This ring forms the mouth of a steam chamber whose lid is held by six radial pins. Datum: chamber axis, z = 0 on the top of the carrier plate.

- Below: a 304 stainless shell, 300 mm bore, 2 mm wall, ends at z = -32. Weld to it.
- Outside: a gutter wall of 170.5 mm inner radius starts at z = -18. The ring closes the gutter's floor, with its top at z = -12, is welded to that wall, and takes an M8 x 1 hose tail at radius 164.5.
- The lid's skirt has an inner radius of 164 and hangs to z = -10. At radius 160 the lid's inside is at z = 37.
- A silicone gasket stands at z = 26. Its back is 9 mm high at radius 158.6, with a foot bead 2.65 high reaching 159.3. Steam pushes it outward.
- Pins of 11.9 mm, every 60 degrees at z = 11, reach in to radius 155; their last 2.5 mm taper. Each pushes up with 3.1 kN at most.
- Steam at 135 °C, 0.26 MPa. 1,500 a year.

All the fits are round and share one axis, and the ring is welded to a 304 shell, so it is turned from 304. The pin holes are drilled afterwards.

The body runs from the 300 mm bore to a radius of 160, leaving 4 mm to the lid's skirt. Above the gasket's seat only a 2 mm wall remains, at radius 158. It backs the gasket against the steam, and a groove 0.8 mm deep at its foot holds the bead. A 0.5 mm chamfer leads the gasket in.

The six pin holes are 12.5 mm across and blind: 4.5 mm deep plus the drill's point, with 1.7 mm left to the bore, so they cannot leak. Each pin bears with its full diameter over 2.5 mm, which makes 3,100 / (2.5 x 11.9) = 104 MPa at most.

A 6 mm ledge reaches to radius 170.4, 0.1 mm inside the gutter wall, and has the threaded drain hole. The neck is 3 mm thick where it meets the shell.

The model, in FreeCAD:

```python
"""Flange. Its wall backs the gasket against the steam; the noses of the lock pins bear in the six blind holes; its ledge is the gutter's floor."""

import math
import FreeCAD as App
import Part
from FreeCAD import Vector

BORE_R = 150
EDGE_BREAK = 0.5
NECK_SEAM_Z = 878
PLATE_Z = 910
GUTTER_R = 170.5
GUTTER_Z = 898
LEDGE_T = 6
GUTTER_DRAIN_R = 164.5
GUTTER_DRAIN_D = 8
FLANGE_R, NECK_R, WALL_R, SEAT_Z, MOUTH_Z = 160, 153, 158, 936, 945
BEAD_DEPTH = 0.8
BEAD_H = 2.65
PIN_SEAT_DEPTH = 4.5
PIN_ANGLES = range(0, 360, 60)
PIN_Z = 921
PIN_D = 12
SKIRT_HOLE = PIN_D + 0.5
UP, DOWN = Vector(0, 0, 1), Vector(0, 0, -1)
TO_LEFT = Vector(-1, 0, 0)


def at(point, way=UP):
    """A place whose z axis points along way."""
    return App.Placement(point, App.Rotation(UP, way))


def turned(*profile):
    points = [Vector(x, 0, z) for x, z in profile]
    section = Part.Face(Part.makePolygon(points + points[:1]))
    return section.revolve(Vector(0, 0, 0), UP, 360)


neck, ledge, seat, mouth, pin = (z - PLATE_Z for z in (NECK_SEAM_Z, GUTTER_Z, SEAT_Z, MOUTH_Z, PIN_Z))
r, groove = SKIRT_HOLE / 2, WALL_R + BEAD_DEPTH
drilled = turned((0, 0), (r, 0), (r, PIN_SEAT_DEPTH), (0, PIN_SEAT_DEPTH + r / math.tan(math.radians(59))))
drilled = drilled.transformed(at(Vector(FLANGE_R, 0, pin), TO_LEFT).toMatrix())

flange = turned((BORE_R, neck), (NECK_R, neck), (NECK_R, ledge - LEDGE_T), (GUTTER_R - 0.1, ledge - LEDGE_T), (GUTTER_R - 0.1, ledge),
                (FLANGE_R, ledge), (FLANGE_R, mouth - 0.5), (FLANGE_R - 0.5, mouth),
                (WALL_R + 0.5, mouth), (WALL_R, mouth - 0.5), (WALL_R, seat + BEAD_H), (groove, seat + BEAD_H), (groove, seat),
                (BORE_R + EDGE_BREAK, seat), (BORE_R, seat - EDGE_BREAK))
for angle in PIN_ANGLES:
    flange = flange.cut(drilled.rotated(Vector(0, 0, 0), UP, angle))
flange = flange.cut(Part.makeCylinder(GUTTER_DRAIN_D / 2, LEDGE_T, Vector(GUTTER_DRAIN_R, 0, ledge), DOWN))

result = flange
Part.show(result)
```
